- Holds an inspection camera above a crawler's deck, looking forward and 4° down.
- Datum: centre of the camera's flat rear face, 35 mm above the deck.
- Camera: 40 mm across, 63 mm long, about 0.1 kg. Its rear face has three M3 threads on a 14.5 mm radius, one of them at the top, and an open middle for the cable.
- The cable leaves straight back through an M12 gland, whose thread is 8 mm long. The joint to the camera must keep out rain and spray.
- Deck: 6 mm aluminium plate, reachable from below until a magnet unit is screwed flat against its underside there. Screw heads under the deck must lie flush.
- Another cable, 6 mm thick, runs along the deck 17 mm to one side of the camera's axis.
- A screw head on a 9 mm washer, 5 mm high in all, stands on the deck 17.5 mm behind the datum and 13.5 mm to the other side of the axis.
- Crews must be able to take the camera off without undoing the deck.
- 40 a year.

One upright plate behind the camera can hold it, seal it and carry the gland. It is milled from 6061, 10 mm thick, and powder-coated. The top is a 40 mm round that matches the camera.

The plate stands square to the camera, so only the sole and its two threads are cut at 4°, and every other hole is drilled straight. An M12 hole in the middle takes the gland. A groove for a 21 × 1.5 mm O-ring surrounds it on the camera's side. Three M3 screws come from behind, in counterbores 4 mm deep, so the camera comes off while the stand stays.

The foot narrows to 22 mm over the lowest 8 mm, and the other cable runs through beside it. Two M4 threads, 12 mm apart and 11.5 mm deep, enter the sole for countersunk screws from under the deck, which go in before the magnet unit. The plate's 10 mm leaves at least 2 mm of wall on each side of them.

The part in CadQuery (millimetres):

```python
"""Camera stand. Blue upright behind the camera, with a slanted sole; a cable passes beside its foot, and a screw head stands close behind it.
The origin is the centre of the camera's rear face, with y up the plate and z forward along the camera's axis."""

import math
import cadquery as cq


def polar(r, angle):
    return r * math.cos(math.radians(angle)), r * math.sin(math.radians(angle))


RIGHT = (1, 0, 0)
PITCH = {2: 0.4, 2.5: 0.45, 3: 0.5, 4: 0.7, 5: 0.8, 6: 1, 12: 1.5, 16: 1.5, 20: 1.5}
CLEARANCE = {2: 2.4, 2.5: 2.9, 3: 3.4, 4: 4.5, 5: 5.5}  # ISO 273, medium
CORD, GROOVE_W, GROOVE_H = 1.5, 2, 1.15  # static O-rings, squeezed 23 %
GLAND = 12
DECK_Z = 71
DECK_T = 6
DECK_TOP = DECK_Z + DECK_T
CAMERA_Z = 112
CAMERA_D = 40
CAMERA_DIP = 4
DIP_COS, DIP_SIN = polar(1, CAMERA_DIP)
CAMERA_SCREWS, HEAD_ROOM, HEAD_SEAT = [polar(14.5, a) for a in (90, 210, 330)], 6, 6
CAMERA_SEAL = 21
STAND_T, STAND_FOOT, STAND_NOTCH, STAND_SCREWS, STAND_THREAD = 10, 22, 8, (-6, 6), 11.5
STAND_H = (CAMERA_Z - DECK_TOP + DIP_SIN * STAND_T / 2) / DIP_COS
STAND_SOLE = cq.Plane((0, -STAND_H, -STAND_T / 2), RIGHT, (0, -DIP_COS, DIP_SIN))


def tap_drill(size):
    return round((size - PITCH[size]) * 20) / 20


foot = -STAND_H
notch = foot + STAND_NOTCH

stand = (
    cq.Workplane("XY")
    .moveTo(CAMERA_D / 2, 0)
    .threePointArc((0, CAMERA_D / 2), (-CAMERA_D / 2, 0))
    .lineTo(-CAMERA_D / 2, notch)
    .lineTo(-STAND_FOOT / 2, notch)
    .lineTo(-STAND_FOOT / 2, foot - 1)
    .lineTo(STAND_FOOT / 2, foot - 1)
    .lineTo(STAND_FOOT / 2, notch)
    .lineTo(CAMERA_D / 2, notch)
    .close()
    .extrude(-STAND_T)
    .edges("|Z")
    .edges(cq.selectors.BoxSelector(
        (-STAND_FOOT / 2 - 1, notch - 1, -STAND_T),
        (STAND_FOOT / 2 + 1, notch + 1, 0),
    ))
    .fillet(3.5)
)

# slanted sole
stand = stand.cut(cq.Workplane(STAND_SOLE).rect(2 * CAMERA_D, 2 * CAMERA_D).extrude(5))

# cable gland
stand = stand.cut(cq.Workplane("XY").circle(GLAND / 2).extrude(-STAND_T))

# Face groove for an O-ring
stand = stand.cut(
    cq.Workplane("XY")
    .circle((CAMERA_SEAL + CORD + GROOVE_W) / 2)
    .circle((CAMERA_SEAL + CORD - GROOVE_W) / 2)
    .extrude(-GROOVE_H)
)

# camera screws, with their heads sunk from behind
stand = stand.cut(
    cq.Workplane("XY").pushPoints(CAMERA_SCREWS).circle(CLEARANCE[3] / 2).extrude(-STAND_T)
)
stand = stand.cut(
    cq.Workplane("XY", origin=(0, 0, -STAND_T))
    .pushPoints(CAMERA_SCREWS)
    .circle(HEAD_ROOM / 2)
    .extrude(STAND_T - HEAD_SEAT)
)

# A blind thread, and its tap drill two pitches further.
for d, depth in ((4, STAND_THREAD), (tap_drill(4), STAND_THREAD + 2 * PITCH[4])):
    stand = stand.cut(
        cq.Workplane(STAND_SOLE)
        .pushPoints([(x, 0) for x in STAND_SCREWS])
        .circle(d / 2)
        .extrude(-depth)
    )

result = stand
```
